Between the roof of a patrol robot and its ring of cameras, a steady metal mast does the carrying. What we lack is the visible shell round it, which keeps rain out of the roof's opening.

Zero is the underside of the ring plate on the mast, on its axis; measure down. The plate is 148 across, with four 3.4 holes on a 132 circle. The camera housing round it is at least 212 across at its foot. The mast's flange is 100 across, and the shell must pass over it from above together with the plate. The roof is 72 down, flat over a 122 circle. On it lies a ring of soft foam, 101 inside, 118 outside and 10 high, which should end up at 7 to 8.

It stands in sun and driving rain, and carries only the foam's pressure. We build 40 robots a year.

The shell is round, tapered and hollow, with screw bosses inside. Spinning or moulding it would need tools that 40 a year don't repay, so it is printed in PA12 powder, smoothed and painted. Walls are 3 to 4 mm.

It hangs from the ring plate on four bosses with 2.3 pilot holes, 10 deep, for tapping screws from above. The outside is 155 across, just wider than the plate, and tapers to 122 over the lowest 29 mm to match the flat on the roof.

At the foot a 6 mm floor presses on the foam, 64.6 below the plate, which squeezes it from 10 to 7.4. The floor's bore is 102, so it passes the mast's flange with 1 mm all round.

Outside the foam a thin skirt reaches 5.4 further down and stops 2 above the roof. It keeps driven rain off the seal, and can't touch the roof and take the pressure from the foam.

The model, in CadQuery:

```python
"""Neck. z runs up from the skirt's lower edge, which is 70 below the ring plate's underside."""

import cadquery as cq

PLATE = 3
WALL = 3
PILOT, PILOT_DEPTH, BOSS = 2.3, 10, 8  # for 2.9 tapping screws in printed pieces
CHASSIS_Z = 170
CHASSIS_H = 253
SEAL_T = 7.4
DECK_Z = CHASSIS_Z + CHASSIS_H + PLATE
DECK_H = 106
TOWER_Z = DECK_Z + DECK_H
TOWER_H = 460
MAST_FLANGE_D = 100
CAP_Z = TOWER_Z + TOWER_H
CAP_H = 85
NECK_Z = 1079
RING_Z = 1149
NECK_D, NECK_FOOT_D, NECK_TAPER, NECK_SCREWS_D = 155, 122, 29, 132


height, r, foot = RING_Z - NECK_Z, NECK_D / 2, NECK_FOOT_D / 2
bore, seat = MAST_FLANGE_D / 2 + 1, CAP_Z + CAP_H + SEAL_T - NECK_Z

# An outline of (radius, z) revolved about z.
neck = (
    cq.Workplane("XZ")
    .polyline([(bore, seat), (foot - 1.3, seat), (foot - 1.3, 0), (foot, 0), (r, NECK_TAPER), (r, height),
               (r - WALL, height), (r - WALL, NECK_TAPER + 1), (foot + 2, seat + 2 * WALL), (bore, seat + 2 * WALL)])
    .close()
    .revolve(360, (0, 0, 0), (0, 1, 0))
)

top = cq.Workplane("XY", origin=(0, 0, height))
bosses = (
    top.polarArray(1.05 * NECK_SCREWS_D / 2, 45, 360, 4)
    .slot2D(0.05 * NECK_SCREWS_D + BOSS, BOSS)
    .extrude(-14)
)
pilots = top.polarArray(NECK_SCREWS_D / 2, 45, 360, 4).circle(PILOT / 2).extrude(-PILOT_DEPTH)

result = neck.union(bosses).cut(pilots)
```
